A robot's turret must be stopped at either end of its swing. Its lug pushes one of two strikers along two rods. Buffers on the rods pass the blow to the other striker, which needs a fixed part behind it.

- Datum: centre of the flat seat on the base; x toward the turret's axis, 236 mm away; z up.
- Seat: M10 threads at x ±15, y ±70; 8 mm dowels, 10 mm proud, at x −8, y ±51.
- Lug: 17 mm high, centred at z 39, tip on a 230 mm radius. It arrives from either side along y.
- Rods: 12 x 120 mm, along y, at x 12, z 18 and 60.
- Strikers: 32 mm wide, 11 mm thick on the rods' line, outer faces sloping 8°. At rest their inner faces are 55 mm apart.
- Blow: 36 kN along y.
- Keep clear: turret disc of 204 mm radius above z 25; earth stud washer from y 82.
- IP54 surroundings; 400 a year.

The blow can come from either side, so the post is a symmetrical U, open toward the turret. The strikers rest against the inner faces of its two horns, which slope at the same 8°. A slot 23 mm high through both horns lets the lug pass, with 3 mm above and below it and at least 6 mm beyond its tip.

If the back wall alone held a horn, 36 kN acting 32 mm from the wall's middle would give 1,150 N m on a section 72 x 16 mm, about 375 MPa; the pull itself adds 31 MPa, which makes about 406 MPa. That is above the yield of C45 bar this thick, so the dowel under each horn and the screws beside it have to take most of the blow.

I saw a 56 x 160 x 72 mm block from bright bar and machine it from four sides, which at 400 a year needs no tooling. The feet are 10 mm thick. Both rod holes are reamed in line through the two horns, so that the strikers slide freely. Paint protects it.

The model, in CadQuery:

```python
"""Stop post."""

from math import radians, tan
import cadquery as cq

CLEARANCE = {3: 3.4, 4: 4.5, 5: 5.5, 6: 6.6, 8: 9, 10: 11}
DOWEL = (8, 20)
DOWEL_SLIP = 0.05  # a stop slips over the two dowels that are pressed into its link


def corners(u, v, centre=(0, 0)):
    return [(centre[0] + a * u, centre[1] + b * v) for a, b in ((1, 1), (-1, 1), (-1, -1), (1, -1))]


J1_BUFFER, J1_PRELOAD = (13.5, 32, 56), 1  # elastomer spring stock to ISO 10069-1: bore, outside, free length
STRIKER, STRIKER_WEDGE = (32, 74, 11), 8  # width, height, mean thickness; its face lies flat on the lug at the end of the stroke
POST_FOOT, POST_AT, POST_SEAT, POST_HALF, POST_TOP, POST_BACK = (56, 160, 10), -236, 250, 61, 72, -12
STOP_ROD, ROD_X, ROD_PITCH, LUG_WAY = (12, 120), 12, 42, (23, 3)  # the lug's way: height, room beyond its tip's circle at y 0; the horns stand further out and leave more
POST_HOLES = corners(15, 70)
POST_DOWELS = [(-8, 51), (-8, -51)]
DISC_UNDER = 275
LUG_REACH = 230
LUG_LEVEL = DISC_UNDER + 14

STRIKER_LEVEL, STRIKER_AT = LUG_LEVEL - POST_SEAT, (J1_BUFFER[2] - J1_PRELOAD) / 2


def post_window():
    """Open toward the turret; the strikers rest against its ends."""
    points = [(x, side * (STRIKER_AT + STRIKER[2] + (ROD_X - x) * tan(radians(STRIKER_WEDGE))))
              for x, side in ((POST_BACK, -1), (POST_FOOT[0] / 2 + 8, -1), (POST_FOOT[0] / 2 + 8, 1), (POST_BACK, 1))]
    return cq.Workplane("XY").polyline(points).close().extrude(POST_TOP).edges("|Z").fillet(6.5)


def post_steps():
    """Over the two feet."""
    return (
        cq.Workplane("XY", origin=(0, 0, POST_FOOT[2]))
        .pushPoints([(0, side * (POST_HALF + 15)) for side in (1, -1)])
        .rect(POST_FOOT[0] + 24, 30)
        .extrude(POST_TOP)
    )


def lug_way():
    return (
        cq.Workplane("YZ", origin=(LUG_WAY_FLOOR, 0, STRIKER_LEVEL))
        .rect(2 * POST_HALF + 24, LUG_WAY[0])
        .extrude(POST_FOOT[0])
    )


def dowel_holes():
    """Reamed from below, with the drill's end beyond the reamed depth."""
    d, depth = DOWEL[0] + DOWEL_SLIP, DOWEL[1] / 2 + 1
    reamed = cq.Workplane("XY").pushPoints(POST_DOWELS).circle(d / 2).extrude(depth)
    drilled = cq.Workplane("XY").pushPoints(POST_DOWELS).circle((d - 0.2) / 2).extrude(depth + 1)
    return reamed.union(drilled)


def rod_holes():
    return (
        cq.Workplane("XZ", origin=(ROD_X, 0, STRIKER_LEVEL))
        .pushPoints([(0, ROD_PITCH / 2), (0, -ROD_PITCH / 2)])
        .circle(STOP_ROD[0] / 2)
        .extrude(POST_HALF, both=True)
    )


LUG_WAY_FLOOR = -LUG_REACH - LUG_WAY[1] - POST_AT

post = (
    cq.Workplane("XY")
    .box(*POST_FOOT[:2], POST_TOP, centered=(True, True, False))
    .cut(post_steps())
    .cut(post_window())
    .cut(lug_way())
    .cut(cq.Workplane("XY").pushPoints(POST_HOLES).circle(CLEARANCE[10] / 2).extrude(POST_FOOT[2]))
    .cut(dowel_holes())
    .cut(rod_holes())
)

result = post
```
